The claw of our robot rolls endlessly about its own axis. A small motor drives it through one pair of spur gears, and you design the large gear.

Measure along the spindle from the first bearing's face.
- Spindle: 35 mm, with a flat 16.7 mm from its axis, 9 mm long, its middle at 14.
- Bearings: 35 × 47 × 7 on both sides, with faces at 0 and 20. Their inner rings are 38.8 mm across and must be kept apart.
- Pinion: module 1, 17 teeth, 20°, from 1 to 9, its axis 31.5 mm from the spindle's.
- The case around the gear has a 50 mm bore.
- A tool hole in the case points at the flat.

The motor's brake holds up to 17 N m at the spindle, and shocks come through the claw. Grease for life. 100 a year.

At 31.5 mm between axes the mate of a 17-tooth pinion has 46 teeth. It is 48 mm across the tips and leaves 1 mm in the case.

Holding 17 N m puts 17 / 0.023 = 740 N on a tooth. Over 8 mm of width, with a form factor of 0.40, that bends the root with 230 MPa. The claw's shocks come on top, so I use 16MnCr5: turned, hobbed, case-hardened, then ground in the bore.

The gear is also the spacer between the bearings. It is 20 mm long, and at each end a 1 mm step of 38.6 mm touches only the inner ring.

Beside the teeth a hub, 43 mm across, takes an M4 set screw that presses on the spindle's flat. The bore is 35.04 mm, which lets the gear slide on and leaves a film for retaining compound. Compound and screw share the torque.

The part in build123d (millimetres):

```python
"""Roll gear, about the z axis. The first bearing's face lies at z = 124."""

import math
from build123d import *

CUT = Mode.SUBTRACT


def polar(r, angle, about=(0, 0)):
    return (about[0] + r * math.cos(math.radians(angle)), about[1] + r * math.sin(math.radians(angle)))


BACKLASH = 0.1  # of the module
ROLL_TEETH = (46, 17)
ROLL_GEAR_X = (125, 133)
ROLL_GEAR = [(17.52, 124), (19.3, 124), (19.3, 125), (24, 125), (24, 133), (21.5, 133), (21.5, 143), (19.3, 143), (19.3, 144), (17.52, 144)]
ROLL_SET_X = 138
WAY = {sign + axis: Vector(*(k * (axis == a) for a in "xyz")) for sign, k in (("+", 1), ("-", -1)) for axis in "xyz"}
DOWN = (Align.CENTER, Align.CENTER, Align.MAX)


def point(face, level, p):
    return Vector({"x": (level, p[0], p[1]), "y": (p[0], level, p[1]), "z": (p[0], p[1], level)}[face[1]])


def on(face, level, points=((0, 0),)):
    """Places on a face, each with its z pointing out."""
    return [Plane(point(face, level, p), WAY["+y" if face[1] == "x" else "+x"], WAY[face]).location for p in points]


def path(face, level, corners, closed=True):
    """Lines from corner to corner, with a tangent arc at each corner that has a radius."""
    spots, turns = [point(face, level, c) for c in corners], []
    for k, (corner, p) in enumerate(zip(corners, spots)):
        if len(corner) < 3 or not corner[2]:
            turns.append([p])
            continue
        a, b, r = (spots[k - 1] - p).normalized(), (spots[(k + 1) % len(spots)] - p).normalized(), corner[2]
        half = math.acos(a.dot(b)) / 2
        turns.append([p + a * (r / math.tan(half)), p + (a + b).normalized() * (r / math.sin(half) - r), p + b * (r / math.tan(half))])
    edges = []
    for k, turn in enumerate(turns):
        if (k or closed) and (turn[0] - turns[k - 1][-1]).length > 1e-6:
            edges.append(Edge.make_line(turns[k - 1][-1], turn[0]))
        if len(turn) == 3:
            edges.append(Edge.make_three_point_arc(*turn))
    return Wire(edges)


def facing(face, wire):
    flat = Face(wire)
    return flat if flat.normal_at().dot(WAY[face]) > 0 else -flat


def sketch(face, level, corners):
    return facing(face, path(face, level, corners))


def half_section(corners):
    return sketch("-y", 0, corners)


def holes(places, d, depth):
    with Locations(*places):
        Cylinder(d / 2, depth, align=DOWN, mode=CUT)


def gear_sketch(module, teeth, level, start=0):
    """Involute teeth of 20 degrees, the first at the angle start."""
    pitch, alpha = module * teeth / 2, math.radians(20)
    base, root, tip = pitch * math.cos(alpha), pitch - 1.25 * module, pitch + module
    involute = lambda r: math.tan(a := math.acos(min(base / r, 1))) - a
    half = lambda r: math.degrees((math.pi / 2 - BACKLASH) / teeth + involute(pitch) - involute(r))
    spot = lambda r, angle: Vector(*polar(r, angle), level)
    foot, edges = max(base, root), []
    for k in range(teeth):
        a, step = start + k * 360 / teeth, 360 / teeth
        for side in (-1, 1):
            edges.append(Edge.make_three_point_arc(*(spot(r, a + side * half(r)) for r in (foot, pitch, tip))))
            if foot > root:
                edges.append(Edge.make_line(spot(root, a + side * half(foot)), spot(foot, a + side * half(foot))))
        edges.append(Edge.make_three_point_arc(spot(tip, a - half(tip)), spot(tip, a), spot(tip, a + half(tip))))
        edges.append(Edge.make_three_point_arc(spot(root, a + half(foot)), spot(root, a + step / 2), spot(root, a + step - half(foot))))
    return facing("+z", Wire(edges))


section = ROLL_GEAR
teeth = ROLL_TEETH[0]
span = ROLL_GEAR_X
screw = 4
screw_z = ROLL_SET_X

with BuildPart() as gear:
    revolve(half_section(section), Axis.Z)
    holes(on("+z", span[1]), teeth + 4, span[1] - span[0])
    extrude(gear_sketch(1, teeth, span[0]), span[1] - span[0])
    holes(on("+z", span[1]), 2 * section[0][0], span[1] - span[0])
    holes(on("+x", 0, [(0, screw_z)]), screw, teeth)

result = gear.part
```
